A steering servo in a small four-wheeled robot has to move two tie rods, one to each front wheel, and this part joins them. Taking the servo's axis as datum, its output disc is 22 mm across and has four M3 threads on a 16 mm circle, at 45° to the robot's length. The rods' ball ends sit on top of the part, 50 mm ahead of the axis and 12 mm to each side; each has an eye 20 mm across and takes an M5 screw from above. The servo swings ±22° and gives 10 N m at its peak, so about 200 N at the balls, in humid air inside a closed body; 20 are needed a year.

Everything lies in one plane, so a flat plate does the job: 6061-T6, laser cut, with the four screw holes drilled and the two M5 holes tapped afterwards.

The thickness comes from those threads. 7.94 mm gives an M5 screw 1.6 diameters of engagement, and no nuts are needed underneath.

The plate is 22 mm wide over the servo's disc and widens to 42 mm at the balls, which leaves 9 mm from each thread's middle to the side. With 24 mm between their middles, the rod eyes keep 2.9 mm apart; level they would keep 4 mm, but the rods slope down to the wheels by about 17°, which tilts the eyes' lower edges toward each other.

The weakest section runs through the front pair of screw holes, where 200 N acts on a 44 mm lever. 8,900 N mm on a net section modulus of about 480 mm³ gives 19 MPa, so strength decides nothing here. Four 3.4 mm holes take the M3 screws; at under half the plate's thickness they are too small for the laser, so they are drilled. The inner corners where the plate widens have a 20 mm radius.

CAD program (OpenSCAD, mm):

```openscad
// Steering horn.

$fn = 96;

WALL_PLATE = 7.94;
HORN_L = 50;
HORN_HALF = 12;
HORN_T = WALL_PLATE;
HORN_CIRCLE = 16;
HORN_TAP = 5;
CLEARANCE = 3.4;
SIDES = [-1, 1];
eps = 0.5;

// A whole outline from its +x half.
function mirrored(points) = [
    each points,
    for (i = [len(points) - 1 : -1 : 0]) [-points[i][0], points[i][1], points[i][2]]
];

function heading(a, b) = atan2(b[1] - a[1], b[0] - a[0]);

// The arc that rounds corner p, given as (a, b, radius).
function rounded(before, p, after) =
    let (
        r = p[2],
        start = heading(before, p),
        swing = heading(p, after) - start,
        turn = swing > 180 ? swing - 360 : swing < -180 ? swing + 360 : swing,
        side = sign(turn),
        leg = r * tan(abs(turn) / 2),
        centre = [p[0], p[1]] - leg * [cos(start), sin(start)]
               + side * r * [-sin(start), cos(start)],
        steps = ceil($fn * abs(turn) / 360)
    )
    [for (k = [0 : steps])
        let (a = start + turn * k / steps)
        centre + side * r * [sin(a), -cos(a)]];

// Corners (a, b, radius) as a list of points.
function outline(points) =
    let (n = len(points))
    [for (i = [0 : n - 1])
        each rounded(points[(i + n - 1) % n], points[i], points[(i + 1) % n])];

module drill(d) {
    translate([0, 0, -eps])
        cylinder(d = d, h = HORN_T + 2 * eps);
}

points = mirrored([
    [11, -14, 9],
    [11, 22, 20],
    [HORN_HALF + 9, HORN_L - 4, 8],
    [HORN_HALF + 9, HORN_L + 8, 7]
]);

difference() {
    linear_extrude(HORN_T)
        polygon(outline(points));

    // threads are plain, at their major diameter
    for (s = SIDES)
        translate([s * HORN_HALF, HORN_L, 0])
            drill(HORN_TAP);

    for (a = [45 : 90 : 315])
        rotate([0, 0, a])
            translate([HORN_CIRCLE / 2, 0, 0])
                drill(CLEARANCE);
}
```
